This is the body of a servo motor. It holds the stator, joins two end brackets and carries the power connector. Distances run back from its front face.

- Brackets: joint faces 118 mm apart; spigots 5.5 mm long, 91 mm in front and 93 mm behind; four M4 at each end at ±29 across, ±46 high, reaching 7.2 mm in.
- Steel stator: 92.1 ±0.05 mm outside, from 22 to 97 mm, entering from the rear. A 6.1 mm notch on top, its floor 43.9 mm from the axis, takes a 6 × 6 × 20 key.
- Peak torque 14.3 N m; the joint may run 100 K above room temperature.
- M8 heads, 13 mm across, sit at the four corners on a 115 mm circle.
- Connector on the top flat, 50 mm above the axis: middle at 93.5 mm, gasket 38 mm square inside, two M4 at ±11.8 mm across, lead grommet 11 long × 17 wide centred at 105 mm and 4 mm aside.
- 10,000 a year.

The section hardly changes over 118 mm, so I extrude it in 6063-T6 and machine only the bore, ends and top openings. A casting would need draft along the whole bore.

The outside is 100 mm square, which leaves 4 mm of wall over the stator at the flats. Each corner is hollowed to a 7.5 mm radius about the M8 screw, 1 mm clear of its head.

The bore steps from 93 to 92 to 91 mm. The stator therefore passes the rear seat freely and stops on a 0.5 mm shoulder at 22 mm. A 4 mm pin hole behind the stack takes a stop pin.

The 92 mm seat is a shrink fit, but 100 K of warming opens it by 92 × 11×10⁻⁶ × 100 = 0.10 mm. A slot for the key therefore backs it up against the torque. Key slot, pin hole, lead window and the connector's two screw holes all lie inside its gasket, so one seal covers them.

CAD program (build123d, mm):

```python
"""Frame, with z = 0 on its front face, z pointing forward and y up: the brief's distances are -z.

Stations (_AT and STACK_END) count along z from the motor's mounting face, 10 mm ahead of the frame.
"""

import math
from build123d import *

LEAD_IN = 0.5  # chamfer at the bore's two mouths, measured across
TAP_DRILL = {3: 2.5, 4: 3.3, 5: 4.2}
FLANGE = 100
FLANGE_T = 10
FRAME_L = 118
FRAME_AT = -FLANGE_T
RELIEF = 33.2  # from the middle to the walls of the corner reliefs
RELIEF_R = 7.5
EDGE_R = 0.8
SIDE_GROOVE_W = 4.4
SIDE_GROOVE_FIRST = 14
SIDE_GROOVE_PITCH = 7.3
SIDE_GROOVE_DEPTHS = (2.5, 4.5, 6.5)  # they follow the bore
TOP_GROOVE_W = 3.4
TOP_GROOVE_X = 25.5
TOP_GROOVE_DEPTH = 1.5
GROOVE_R = 0.6
FRONT_SEAT_D = 91
STATOR_D = 92
REAR_SEAT_D = 93
SEAT_L = 5.5  # length of the brackets' spigots
REAR_SEAT_L = SEAT_L + 0.5
BRACKET_SCREW_X = 29
BRACKET_SCREW_Y = 46
BRACKET_THREAD = 9.5
DRILL_PAST = 2.5  # drilled depth beyond a blind thread
SHEET_T = 0.5
SHEETS = 150
STACK_L = SHEETS * SHEET_T
STACK_AT = -32  # its front face
STATOR_KEY = (6, 20)  # DIN 6885 A, flush with the frame's top; its round end leads the yoke's notch in
STATOR_KEY_X = 7  # from the connector's middle, inside its gasket
STOP_PIN_D = 4
STOP_PIN_Y, STOP_PIN_PLAY = 9, 0.3
CONNECTOR_AT = -103.5
BASE_SCREW_Y = 11.8
WINDOW_X, WINDOW_Y = -11.5, -4  # from the connector's middle
WINDOW_L, WINDOW_W, WINDOW_R = 11, 17, 4.5
FROM_TOP = (Align.CENTER, Align.CENTER, Align.MAX)
BRACKET_SCREWS = [(sx * BRACKET_SCREW_X, sy * BRACKET_SCREW_Y) for sx, sy in ((1, 1), (-1, 1), (-1, -1), (1, -1))]
BASE_SCREWS = [(0, side * BASE_SCREW_Y) for side in (1, -1)]
STACK_END = STACK_AT - STACK_L
STOP_PIN = (STACK_END - STOP_PIN_PLAY - STOP_PIN_D / 2 - CONNECTOR_AT, STOP_PIN_Y)


def polar(radius, angle):
    return radius * math.cos(math.radians(angle)), radius * math.sin(math.radians(angle))


def swung(point, angle):
    """A point of the plane, turned about the origin."""
    c, s = polar(1, angle)
    return point[0] * c - point[1] * s, point[0] * s + point[1] * c


def outline(corners, plane=Plane.XY):
    """A face through corners (x, y) or (x, y, radius)."""
    with BuildSketch(plane) as sketch:
        with BuildLine():
            Polyline(*[corner[:2] for corner in corners], close=True)
        make_face()
        for radius in {corner[2] for corner in corners if len(corner) == 3}:
            places = [corner[:2] for corner in corners if corner[2:] == (radius,)]
            fillet([v for v in sketch.vertices() if any(math.dist((v.X, v.Y), place) < 1e-4 for place in places)], radius)
    return sketch.sketch


def section(corners):
    """Half the section of a round piece, through corners (r, z) or (r, z, radius)."""
    return outline(corners, Plane.XZ)


def tapped(size, thread):
    """A blind tapped hole down from each current location."""
    Cylinder(size / 2, thread, align=FROM_TOP, mode=Mode.SUBTRACT)
    Cylinder(TAP_DRILL[size] / 2, thread + DRILL_PAST, align=FROM_TOP, mode=Mode.SUBTRACT)


def body_outline():
    """The square with hollow corners that frame and rear bracket share."""
    half = FLANGE / 2
    corner = [(half, RELIEF, EDGE_R), (RELIEF, RELIEF, RELIEF_R), (RELIEF, half, EDGE_R)]
    return [(*swung(point, turn), point[2]) for turn in (0, 90, 180, 270) for point in corner]


def mouth(d, face, way, size=LEAD_IN):
    """The chamfered mouth of a bore that runs from face along way."""
    return [(d / 2 + size, face), (d / 2, face + way * size)]


def frame_outline():
    """The extrusion's outside: three grooves above and three below the middle of each side, one near each edge of top and bottom."""
    half, quarter = FLANGE / 2, []
    for k, depth in enumerate(SIDE_GROOVE_DEPTHS):
        low = SIDE_GROOVE_FIRST + k * SIDE_GROOVE_PITCH - SIDE_GROOVE_W / 2
        high = low + SIDE_GROOVE_W
        quarter += [(x, y, GROOVE_R) for x, y in ((half, low), (half - depth, low), (half - depth, high), (half, high))]
    quarter += body_outline()[:3]
    outer, inner, floor = TOP_GROOVE_X + TOP_GROOVE_W / 2, TOP_GROOVE_X - TOP_GROOVE_W / 2, half - TOP_GROOVE_DEPTH
    quarter += [(x, y, GROOVE_R) for x, y in ((outer, half), (outer, floor), (inner, floor), (inner, half))]
    upper = quarter + [(-x, y, r) for x, y, r in reversed(quarter)]
    return upper + [(-x, -y, r) for x, y, r in upper]


FRAME_BORE = [
    *mouth(REAR_SEAT_D, -FRAME_L, 1),
    (REAR_SEAT_D / 2, REAR_SEAT_L - FRAME_L),
    (STATOR_D / 2, REAR_SEAT_L + 1 - FRAME_L),
    (STATOR_D / 2, STACK_AT - FRAME_AT),
    (FRONT_SEAT_D / 2, STACK_AT - FRAME_AT),
    (FRONT_SEAT_D / 2, -1.2),
    (FRONT_SEAT_D / 2 + LEAD_IN, 0),
]

top = Plane((0, FLANGE / 2, CONNECTOR_AT - FRAME_AT), x_dir=(0, 0, 1), z_dir=(0, 1, 0))
with BuildPart() as frame:
    extrude(outline(frame_outline()), amount=FRAME_L, dir=(0, 0, -1))
    revolve(section([(0, -FRAME_L), *FRAME_BORE, (0, 0)]), Axis.Z, mode=Mode.SUBTRACT)
    for end in (Plane.XY, Plane((0, 0, -FRAME_L), z_dir=(0, 0, -1), x_dir=(1, 0, 0))):
        with Locations(end), Locations(*BRACKET_SCREWS):
            tapped(4, BRACKET_THREAD)
    with BuildSketch(top):  # lead window, the base's screws, the stator's key and stop pin
        with Locations((WINDOW_X, WINDOW_Y)):
            RectangleRounded(WINDOW_L, WINDOW_W, WINDOW_R)
        with Locations(*BASE_SCREWS):
            Circle(4 / 2)
        with Locations((STATOR_KEY_X, 0)):
            SlotOverall(STATOR_KEY[1], STATOR_KEY[0])
        with Locations(STOP_PIN):
            Circle(STOP_PIN_D / 2)
    extrude(amount=-10, mode=Mode.SUBTRACT)

result = frame.part
```
